- What it does: joins a round steel tube to the flat face of a gear case. One pattern serves two axle tubes and two lift pivots of a tracked tiller.
- Datum: the tube's axis.
- The tube is 87.94 mm across here and goes on through the flange into the case.
- The case has four M12 threads at 62 mm radius, at 45, 135, 225 and 315 degrees.
- On the lift arm a round cover, 110 mm across, stands on the same face with its centre at 114 mm, 0 degrees.
- On the gearbox a cover 138 mm across has its centre at 130 mm, 0 degrees.
- Worst load: 1,770 N m about the tube, when the lift stalls at its relief pressure. Normal lifting takes 810 N m.
- Oil inside, mud outside.
- Quantity: 1,200 a year.

The nearer cover decides the outline. Its edge is 114 − 55 = 59 mm from the tube's axis. With a 14.5 mm radius round each bolt hole, the flange's flat sides lie at 58.3 mm and just pass. A rounder or larger plate would foul the cover.

The flange is laser-cut from 12 mm S235, which welds readily to the tube. The 88.2 mm bore slips over the tube, and 11 mm of steel is left between it and each 13.5 mm bolt hole.

At the stall load each bolt takes 1,770 / (4 x 0.062) = 7.1 kN. Even if friction lets go, that is only 84 N/mm² of shear on an M12 thread.

Using one pattern at all four joints means one blank to cut and stock. The pieces are tumbled, and the sealing face is kept free of paint.

The model, in CadQuery:

```python
"""Tube flange."""

import math
import cadquery as cq

CLEAR = {6: 6.6, 8: 9, 10: 11, 12: 13.5, 14: 15.5, 16: 17.5}
SPIGOT_D = 88
FLANGE_T = 12
FLANGE_BOLT_R = 62
CORNER_R = 14.5

# the four corners are rounded about the bolt holes
side = 2 * (FLANGE_BOLT_R * math.cos(math.radians(45)) + CORNER_R)

result = (
    cq.Workplane("XY")
    .rect(side, side)
    .extrude(FLANGE_T)
    .edges("|Z")
    .fillet(CORNER_R)
    .faces(">Z")
    .workplane(origin=(0, 0, FLANGE_T))
    .hole(SPIGOT_D + 0.2)
    .faces(">Z")
    .workplane(origin=(0, 0, FLANGE_T))
    .polarArray(FLANGE_BOLT_R, 45, 360, 4)
    .hole(CLEAR[12])
)
```
